Behind the contact carrier of a 400 V charging connector, this part stops seven sockets from being pushed out and joins the carrier to a polycarbonate handle. From the centre of the carrier's back, y toward its flat, 9.8 mm bores at (0,0), (±16,0) and (±8,-13.9) and 6.8 mm bores at (±8,11.2), which open to 10.5 and 7.5 over their last 1.5, hold sockets whose collars, 9.5 and 6.5 across, end 4 inside, and whose barrels, 6 and 3 across, end 10 behind; 2.9 mm screws at (±18,±10.5) reach 7.5 past the face, and a gate stub 3.5 across stands at (0,-25.9). The handle's open end, an oval 56 wide inside, 22 up and 28.5 down, starts 2.5 behind, and a rubber hood grips the carrier's outline, 60.4 across with its flat 23.2 up; we need 4,000 a year, with 6.3 creepage from socket to screw, dry screw holes and strength for a 200 N pull along the cable, which leaves by a grip whose axis slopes 45° down from a point 70 behind.

The handle is polycarbonate, so this part is moulded in the same plastic, in a V0 grade, and the two can be welded by ultrasound. A spigot 1.5 thick and 2 high enters the handle with 0.3 of play and locates it for the weld. The weld also needs a ridge to melt, since two flat faces would melt late and in patches. One runs all round the back of the plate, 0.5 high, 0.6 wide at its foot and 0.1 at its crest. It is centred 0.3 outside the handle's inner edge: the hood's rubber is moulded 0.6 inside the carrier's outline, so at the flat only 23.2 - 0.6 - 22 = 0.6 of the handle's end is bare. The melt has room to run into the spigot's play.

Sleeves reach 4 into the carrier's bores. Their ends stop the socket collars, and they lengthen the surface path from a live socket to the nearest screw: about 4 + 3.7 = 7.7 mm. Across the joint alone it would be 3.7, under the 6.3 required. Behind the plate the sleeves run 10.5 back, 3 past the ends of the barrels.

The 200 N pull is shared by four screws, but not evenly. Along the sloping grip it is 141 N back and 141 N down, and tilts the joint about its lower edge, 30.2 below the centre: 141 × (70 + 30.2) = 14,100 N mm. The screws lie 40.7 and 19.7 above that edge, so the upper two take about 14,100 × 40.7 / (2 × (40.7² + 19.7²)) = 140 N each. With 4 of full thread in the plastic that is 140 / (π × 2.9 × 4) = 4 MPa of shear, against about 35 for polycarbonate, so the screws hold. Their bosses end 10.5 behind the front face, with blind pilots 8.5 deep, so water has no way through. Round each pilot a seat 0.75 deep squeezes a 1 mm O-ring by a quarter. A pocket 0.7 deep clears the carrier's gate stub, so the faces can close. The roots behind are rounded to 0.8, because polycarbonate cracks from sharp corners.

The model, in FreeCAD:

```python
"""Retainer."""

import FreeCAD as App
import Part
from FreeCAD import Vector
from math import atan2, copysign, cos, pi, radians, sin, sqrt, tan

PIN_DRAFT = 0.6
BOSS_D = 6.6
PILOT = 2.3
WELL_D = 51.8
WELL_FLAT = 18.9
POWER_AT = [(16, 0), (8, -13.9), (-8, -13.9), (-16, 0), (0, 0)]  # L1, L2, L3, N, PE
SIGNAL_AT = [(8, 11.2), (-8, 11.2)]  # CP, PP
POWER = dict(at=POWER_AT[:4], collar=9.5, barrel=6)
EARTH = dict(POWER, at=POWER_AT[4:])
SIGNAL = dict(at=SIGNAL_AT, collar=6.5, barrel=3)
SHOULDER_Z = 36
BARREL_L = 14
SOCKET_CORD = 1
SCREW_RING = 3.5
RING_SEAT = 0.75
NOSE_WALL = 4.3
CARRIER_L = 40
RETAINER_T = 2.5
RIDGE_H = 0.5
RIDGE_W = 0.6
RIDGE_CREST = 0.1
SLEEVE_ROOT_R = 0.8
CARRIER_GATE, GATE_POCKET_D, GATE_POCKET = (0, -WELL_D / 2), 5.5, 0.7  # a pocket takes the carrier's gate stub
CARRIER_SCREW = (18, 10.5)
HANDLE_X = CARRIER_L + RETAINER_T
SHELL = 2.5
CRIMP_Z = SHOULDER_Z + BARREL_L
SECTIONS = [(HANDLE_X, 0, 0, 30.5, 24.5, 31, 2.6, 2)]


def four(x, y):
    return [(x, y), (-x, y), (-x, -y), (x, -y)]


def posts(places, d, z, h):
    """Drafted bosses or cored holes: d across at level z, narrowing over the signed height h."""
    return [Part.makeCone(d / 2, d / 2 - abs(h) * tan(radians(PIN_DRAFT)), abs(h), Vector(x, y, z), Vector(0, 0, h)) for x, y in places]


def level(shapes, z):
    """Those edges or faces that lie at one height."""
    return [s for s in shapes if abs(s.BoundBox.ZMin - z) < 0.01 and abs(s.BoundBox.ZMax - z) < 0.01]


def type_2(grow, z):
    """The Type 2 outline, a circle with a flat, so much outside the well."""
    radius, flat, corner = WELL_D / 2 + grow, WELL_FLAT + grow, 2 + grow
    y = flat - corner
    x = sqrt((radius - corner) ** 2 - y ** 2)
    end = atan2(y, x)
    middle = (end + pi / 2) / 2
    ex, ey = radius * cos(end), radius * sin(end)
    mx, my = x + corner * cos(middle), y + corner * sin(middle)
    return Part.Wire([
        Part.LineSegment(Vector(x, flat, z), Vector(-x, flat, z)).toShape(),
        Part.Arc(Vector(-x, flat, z), Vector(-mx, my, z), Vector(-ex, ey, z)).toShape(),
        Part.Arc(Vector(-ex, ey, z), Vector(0, -radius, z), Vector(ex, ey, z)).toShape(),
        Part.Arc(Vector(ex, ey, z), Vector(mx, my, z), Vector(x, flat, z)).toShape(),
    ])


def section(row, grow):
    z = row[0] - CARRIER_L
    half, above, below, full_above, full_below = row[3:]
    points = []
    for angle in range(0, 360, 15):
        c, s = round(cos(radians(angle)), 9), round(sin(radians(angle)), 9)
        high, power = (above, 2 / full_above) if s > 0 else (below, 2 / full_below)
        points.append(Vector(copysign(abs(c) ** power, c) * (half + grow), copysign(abs(s) ** power, s) * (high + grow), z))
    curve = Part.BSplineCurve()
    curve.interpolate(Points=points[16:] + points[:16], PeriodicFlag=True, Parameters=[float(i) for i in range(25)])
    return Part.Wire([curve.toShape()])


back = CRIMP_Z + 3 - CARRIER_L
plate = Part.makeLoft([type_2(NOSE_WALL, 0), type_2(NOSE_WALL - RETAINER_T * tan(radians(1)), RETAINER_T)], True, True)

# spigot of the weld
spigot = Part.Face(section(SECTIONS[0], -SHELL - 0.3)).extrude(Vector(0, 0, 2))
spigot = spigot.cut(Part.Face(section(SECTIONS[0], -SHELL - 1.8)).extrude(Vector(0, 0, 2)))

# ridge that the weld melts, from the handle's inner edge outward, clear of the hood's rubber
crest = (HANDLE_X + RIDGE_H, *SECTIONS[0][1:])
ridge = Part.makeLoft([section(SECTIONS[0], -SHELL + RIDGE_W), section(crest, -SHELL + (RIDGE_W + RIDGE_CREST) / 2)], True, True)
ridge = ridge.cut(Part.makeLoft([section(SECTIONS[0], -SHELL), section(crest, -SHELL + (RIDGE_W - RIDGE_CREST) / 2)], True, True))

sleeves, bores = [], []
for c in (POWER, EARTH, SIGNAL):  # sleeves reach into the carrier's bores, for creepage, and back over the crimps
    sleeves += posts(c["at"], c["collar"] + 0.1, 0, SHOULDER_Z - CARRIER_L) + posts(c["at"], c["barrel"] + 4, 0, back)
    bores += posts(c["at"], c["barrel"] + 0.9, back, SHOULDER_Z - CARRIER_L - back)
bosses = posts(four(*CARRIER_SCREW), BOSS_D, 0, 10.5)
retainer = plate.multiFuse([spigot, ridge] + sleeves + bosses).removeSplitter()
retainer = retainer.cut(bores).removeSplitter()

floor = max(level(retainer.Faces, RETAINER_T), key=lambda face: face.Area)
retainer = retainer.makeFillet(SLEEVE_ROOT_R, floor.Edges)
roots = [e for e in level(retainer.Edges, 0) if e.isClosed()]
retainer = retainer.makeFillet(SLEEVE_ROOT_R / 2, roots)  # these lie in the carrier's lead-ins

retainer = retainer.cut(posts([CARRIER_GATE], GATE_POCKET_D, 0, GATE_POCKET))
retainer = retainer.cut(posts(four(*CARRIER_SCREW), PILOT, 0, 8.5))
retainer = retainer.cut(posts(four(*CARRIER_SCREW), SCREW_RING + 2.3 * SOCKET_CORD, 0, RING_SEAT))

result = retainer
Part.show(result)
```
